A robot's elbow turns between two prongs and carries the drive that rolls the forearm. Datum: roll axis, x forward, y up, z across. The elbow axis runs along z at x 0, y −52.

- Prongs: inner faces at z ±54.6.
- Elbow gear unit, from +z: 66 mm body; output 52 mm across, face at z 12, six M5 threads on 36 mm, two 6 mm pin holes on 40 mm; 100 Nm peak. A 76 × 5 mm seal surrounds it.
- From −z: bearing, 65 mm outside, 7 wide; encoder head, 62 × 5 mm; the cable bundle.
- Neck, bolted on at x 78: M5 screws at y ±35, z ±37. Its gear flange, 82 mm across, stands 3 mm into this part.
- Roll motor: 40 mm square, 96 long, at y 30.3; its front plate bears at x 52, has M4 threads at y 16.3, z ±27.5, and must slide to tension a belt. Its pulley, 20 mm across the flanges, ends at x 70.2.
- Rear cover at x −66: M4 screws at y ±29, z ±37. Top cover at y 46: M3 screws at x −29 and 30, z ±26.5.
- 300 a year; coolant mist.

Two drives cross here at right angles, so the part is a cored A356 casting with machined seats.

The drum's faces stand at z ±53, 1.6 mm from the prongs. The body above is only 94 mm wide and swells out to them. A 10 mm web inside the drum is bolted to the gear unit's output. At 100 Nm its two pins carry 100 / 0.04 = 2.5 kN each, or 56 MPa over 7.5 mm of a 6 mm hole.

The roll motor hangs in a 9.5 mm bulkhead. Two 6.5 mm holes for its M4 screws give 1.25 mm of travel each way, and a slot from the rear lets a key reach them. The motor stands 4.3 mm above the top face at y 46, so the top has a window under a raised lid.

An 82 mm bore at the front centres the neck by its gear flange. Where bulkhead and lid rail meet, the metal is thick and needs a chill.

CAD program (CadQuery, mm):

```python
"""Elbow housing."""

import math
import cadquery as cq

ELBOW_RISE = 52
DRAFT = 1.1  # on castings and mouldings
STOCK = 2  # on cast faces that are machined
LEAD_IN = 0.5
PIN_PRESS = 0.03
PITCH = {3: 0.5, 4: 0.7, 5: 0.8, 6: 1.0}
CLEARANCE = {3: 3.4, 4: 4.5, 5: 5.5, 6: 6.6}
SUNK_HEAD = 2.24  # ISO 10642, times the thread

# Cycloidal gear unit of the elbow
GEAR_BODY, GEAR_LENGTH = 66, 46
GEAR_OUTPUT, GEAR_OUTPUT_H = 52, 4
OUTPUT_CIRCLE, OUTPUT_SCREW = 36, 5
PIN_CIRCLE, PIN_D = 40, 6

ROLL_FLANGE = 82  # of the roll's gear unit
BELT_PITCH, MOTOR_TEETH, BELT_TEETH, BELT_LENGTH = 3, 18, 36, 144  # HTD stage of the roll

BEARING_OUTSIDE, BEARING_WIDTH = 65, 7  # 6810; it steadies the drum, and floats on its axle
BEARING_PRESS = 0.03  # off the bore of the seat
ENCODER_OUTSIDE, ENCODER_WIDTH = 62, 5
SEAL_OUTSIDE, SEAL_WIDTH = 76, 5
ENCODER_GAP = 0.5
ENCODER_LAND = 1
SMALL_SLOTS = ((-14, 27.5), (-14, -27.5))
ARM_FLOOR = 62
WEB, OUTPUT_PILOT = 10, 2.5
ELBOW_W, ELBOW_H, ELBOW_REAR, ELBOW_FRONT = 47, 46, -66, 78
ELBOW_BEVEL_FRONT, ELBOW_BEVEL_REAR, BEVEL_SLOPE = 8, 18, 0.75
ELBOW_DRUM_R, ELBOW_PAD_R, ELBOW_PAD_W, ELBOW_SWELL_R = 50, 44, 53, 68
NOSE_SCREWS, TAIL_SCREWS, ELBOW_PLUG = (35, 37), (29, 37), (27, 28)
BULKHEAD, BULKHEAD_T, BULKHEAD_HOLE, KEY_WAY = 52, 9.5, 6.5, (17, 70)
PULLEY_RELIEF = (25, 21)
LID_SCREWS, LID_SCREW_W, LID_WINDOW = (-29, 30), 26.5, (-46, 67, 22)


def belt_centres():
    free = BELT_LENGTH - (BELT_TEETH + MOTOR_TEETH) * BELT_PITCH / 2
    step = (BELT_TEETH - MOTOR_TEETH) * BELT_PITCH / math.pi
    return round((free + math.sqrt(free**2 - 2 * step**2)) / 4, 1)


ELBOW_AXIS = (0, -ELBOW_RISE, 0)
MOTOR_4_Y = belt_centres()
OUTPUT_FACE = ARM_FLOOR - GEAR_LENGTH - GEAR_OUTPUT_H


def taper(depth):
    return depth * math.tan(math.radians(DRAFT))


def plane(origin, x_dir, normal):
    return cq.Plane(origin=origin, xDir=x_dir, normal=normal)


def turned(points, place=cq.Location()):
    """A turned section (r, z)."""
    body = cq.Workplane("XZ").polyline(points).close().revolve(360, (0, 0), (0, 1))
    return cq.Workplane(obj=body.val().moved(place))


def bored(mouth, steps):
    """A stepped bore: (d, depth from the mouth) for each step. The mouth has a lead-in."""
    r = steps[0][0] / 2
    points, top = [(0, 0), (r + LEAD_IN, 0), (r, -LEAD_IN)], 0
    for d, depth in steps:
        if top:
            points.append((d / 2, -top))
        points.append((d / 2, -depth))
        top = depth
    return turned(points + [(0, -top)], cq.Location(mouth))


def tapped(mouth, points, d, depth, sink=0):
    """A row of like holes; sink is a countersink's diameter."""
    r, core = d / 2, round(d - PITCH[d], 1) / 2
    drill_depth = depth + 3 * PITCH[d]
    top = [(0, 1), (sink / 2, 1), (sink / 2, 0), (r, r - sink / 2)] if sink else [(0, 0), (r, 0)]
    hole = turned([*top, (r, -depth), (core, -depth), (core, -drill_depth), (0, -drill_depth - 0.6 * core)]).val()
    return cq.Workplane(mouth).pushPoints(points).eachpoint(lambda place: hole.moved(place), True)


def corners(x, y):
    return [(i * x, j * y) for i in (1, -1) for j in (1, -1)]


def rounded_block(x, y, z, r, edges=None):
    return (
        cq.Workplane("XY")
        .box(x[1] - x[0], y[1] - y[0], z[1] - z[0])
        .edges(edges)
        .fillet(r)
        .translate((sum(x) / 2, sum(y) / 2, sum(z) / 2))
    )


def swell(inner, outer, low, high):
    """A body about Z, alike on both sides, that flares in a hollow round from the radius inner at high to outer at low."""
    run, rise = outer - inner, high - low
    r = (run**2 + rise**2) / (2 * rise)
    half_angle = math.atan2(rise, run)
    middle = (outer - r * math.sin(half_angle), low + r * (1 - math.cos(half_angle)))
    return (
        cq.Workplane("XZ")
        .moveTo(0, 0)
        .lineTo(outer, 0)
        .lineTo(outer, low)
        .threePointArc(middle, (inner, high))
        .lineTo(0, high)
        .close()
        .revolve(360, (0, 0), (0, 1))
        .mirror("XY", union=True)
    )


def elbow_outline(x):
    """The housing's section (y, z) at x; its bevels widen toward the rear."""
    bevel = ELBOW_BEVEL_FRONT + (ELBOW_BEVEL_REAR - ELBOW_BEVEL_FRONT) * (ELBOW_FRONT - x) / (ELBOW_FRONT - ELBOW_REAR)

    def edge(height):
        return ELBOW_W - (height - ELBOW_H + bevel) * BEVEL_SLOPE

    draft, wider = taper(ELBOW_W), ELBOW_PAD_W + STOCK - ELBOW_W
    top, bottom, side = ELBOW_H + STOCK, ELBOW_H - draft / 2, ELBOW_H - bevel - wider / BEVEL_SLOPE
    half = [(top, edge(top)), (side, edge(side)), (-side, edge(side)), (-bottom, edge(bottom))]
    points = half + [(-bottom - draft, 0)] + [(y, -z) for y, z in reversed(half)]
    return cq.Wire.makePolygon([cq.Vector(x, y, z) for y, z in points], close=True)


def elbow_casting():
    pad = ELBOW_PAD_W + STOCK
    edge = ELBOW_PAD_R - taper(ELBOW_PAD_W)
    housing = cq.Solid.makeLoft([elbow_outline(x) for x in (ELBOW_REAR - STOCK, ELBOW_FRONT + STOCK)], True)
    drum = (
        cq.Workplane("XY")
        .moveTo(ELBOW_DRUM_R, -20)
        .lineTo(-ELBOW_DRUM_R, -20)
        .lineTo(-ELBOW_DRUM_R, -ELBOW_RISE)
        .threePointArc((0, -ELBOW_RISE - ELBOW_DRUM_R), (ELBOW_DRUM_R, -ELBOW_RISE))
        .close()
        .extrude(pad, taper=DRAFT)
        .mirror("XY", union=True)
    )
    # the flat sides swell toward the pads
    sides = (
        cq.Workplane("XY")
        .box(4 * ELBOW_FRONT, 4 * ELBOW_FRONT, 2 * ELBOW_W)
        .union(swell(edge - 1, ELBOW_SWELL_R, ELBOW_W - 0.1, ELBOW_PAD_W - 0.5).translate(ELBOW_AXIS))
    )
    pads = turned([(0, -pad), (edge, -pad), (ELBOW_PAD_R, 0), (edge, pad), (0, pad)], cq.Location(ELBOW_AXIS))
    return cq.Workplane(obj=housing).union(drum).intersect(sides).union(pads)


def drum_core():
    out = ELBOW_PAD_W + 25
    wide, narrow, waist = GEAR_BODY / 2 - STOCK, ENCODER_OUTSIDE / 2 - ENCODER_LAND - STOCK, OUTPUT_CIRCLE / 2 - 8
    near, far = OUTPUT_FACE + OUTPUT_PILOT + STOCK, OUTPUT_FACE - WEB - STOCK
    return turned(
        [(0, out), (wide, out), (wide, near + 2), (wide - 2, near), (waist, near),
         (waist, far), (narrow - 2, far), (narrow, far - 2), (narrow, -out), (0, -out)],
        cq.Location(ELBOW_AXIS),
    )


def elbow_core():
    rear, front, half = LID_WINDOW
    key_y = MOTOR_4_Y + SMALL_SLOTS[0][0]
    key_h, key_w = KEY_WAY
    room_r, room_x = ROLL_FLANGE / 2 - STOCK, BULKHEAD + STOCK
    return (
        drum_core()
        .union(rounded_block((ELBOW_REAR + 16, BULKHEAD - 14), (-12, 32), (-34, 30), 8))
        .union(rounded_block((ELBOW_REAR - 25, BULKHEAD + 12), (-11, 39), (-half - 0.5, half + 0.5), 6))
        .union(rounded_block((-20, 20), (-ELBOW_RISE, 10), (-33, -1), 6))
        .union(rounded_block((rear, front), (ELBOW_H - 25, ELBOW_H + 25), (-half, half), 6, "|Y"))
        # for the key that clamps the motor plate
        .union(rounded_block((ELBOW_REAR - 25, BULKHEAD - BULKHEAD_T), (key_y - key_h / 2, key_y + key_h / 2), (-key_w / 2, key_w / 2), 4, "|X"))
        .union(turned(
            [(0, room_x), (room_r - 2, room_x), (room_r, room_x + 2), (room_r, ELBOW_FRONT + 25), (0, ELBOW_FRONT + 25)],
            cq.Location(plane((0, 0, 0), (0, 1, 0), (1, 0, 0))),
        ))
    )


limits = (
    cq.Workplane("XY")
    .box(ELBOW_FRONT - ELBOW_REAR, ELBOW_H + 999, 2 * ELBOW_PAD_W, centered=False)
    .translate((ELBOW_REAR, -999, -ELBOW_PAD_W))
)
elbow = elbow_casting().cut(elbow_core()).intersect(limits)

# The two bores of a link that turns between prongs, and the web that is bolted to the gear unit's output.
pilot = min(OUTPUT_PILOT, GEAR_OUTPUT_H - 1)
elbow = elbow.cut(bored(
    plane((0, -ELBOW_RISE, ELBOW_PAD_W), (1, 0, 0), (0, 0, 1)),
    [
        (SEAL_OUTSIDE, SEAL_WIDTH),
        (GEAR_BODY + 2, ELBOW_PAD_W - OUTPUT_FACE - pilot),
        (GEAR_OUTPUT, ELBOW_PAD_W - OUTPUT_FACE),
    ],
))
elbow = elbow.cut(bored(
    plane((0, -ELBOW_RISE, -ELBOW_PAD_W), (1, 0, 0), (0, 0, -1)),
    [
        (BEARING_OUTSIDE - BEARING_PRESS, BEARING_WIDTH),
        (ENCODER_OUTSIDE, BEARING_WIDTH + ENCODER_GAP + ENCODER_WIDTH),
        (ENCODER_OUTSIDE - 2 * ENCODER_LAND, ELBOW_PAD_W + OUTPUT_FACE - WEB),
    ],
))
web = cq.Workplane("XY", origin=(0, -ELBOW_RISE, OUTPUT_FACE))
elbow = elbow.cut(web.polarArray(OUTPUT_CIRCLE / 2, 0, 360, 6).circle(CLEARANCE[OUTPUT_SCREW] / 2).extrude(-WEB))
# for the shanks of the pins that a gear unit's output drives; under size, as nothing shuts them in
elbow = elbow.cut(web.polarArray(PIN_CIRCLE / 2, 90, 360, 2).circle((PIN_D - PIN_PRESS / 2) / 2).extrude(-WEB))

# belt room, pulley relief and motor plate
nose = plane((ELBOW_FRONT, 0, 0), (0, 1, 0), (1, 0, 0))
elbow = elbow.cut(bored(nose, [(ROLL_FLANGE, ELBOW_FRONT - BULKHEAD)]))
relief = plane((ELBOW_FRONT, MOTOR_4_Y + 0.5, 0), (0, 1, 0), (1, 0, 0))
elbow = elbow.cut(bored(relief, [PULLEY_RELIEF]))  # 1.7 over the flange at the end of the motor's travel
elbow = elbow.cut(
    cq.Workplane("YZ", origin=(BULKHEAD, MOTOR_4_Y, 0))
    .pushPoints(SMALL_SLOTS)
    .circle(BULKHEAD_HOLE / 2)
    .extrude(-BULKHEAD_T)
)

# nose, tail, lid and plug
tail = plane((ELBOW_REAR, 0, 0), (0, 1, 0), (-1, 0, 0))
lid = plane((0, ELBOW_H, 0), (1, 0, 0), (0, 1, 0))
side = plane((0, 0, ELBOW_W), (1, 0, 0), (0, 0, 1))
lid_screws = [(x, hand * LID_SCREW_W) for x in LID_SCREWS for hand in (1, -1)]
elbow = elbow.cut(tapped(nose, corners(*NOSE_SCREWS), 5, 13))
elbow = elbow.cut(tapped(tail, corners(*TAIL_SCREWS), 4, 10))
elbow = elbow.cut(tapped(lid, lid_screws, 3, 7))
elbow = elbow.cut(tapped(side, [ELBOW_PLUG], 4, 9, sink=SUNK_HEAD * 4 + 0.1))  # closed by a countersunk M4 screw that holds no other part

result = elbow
```
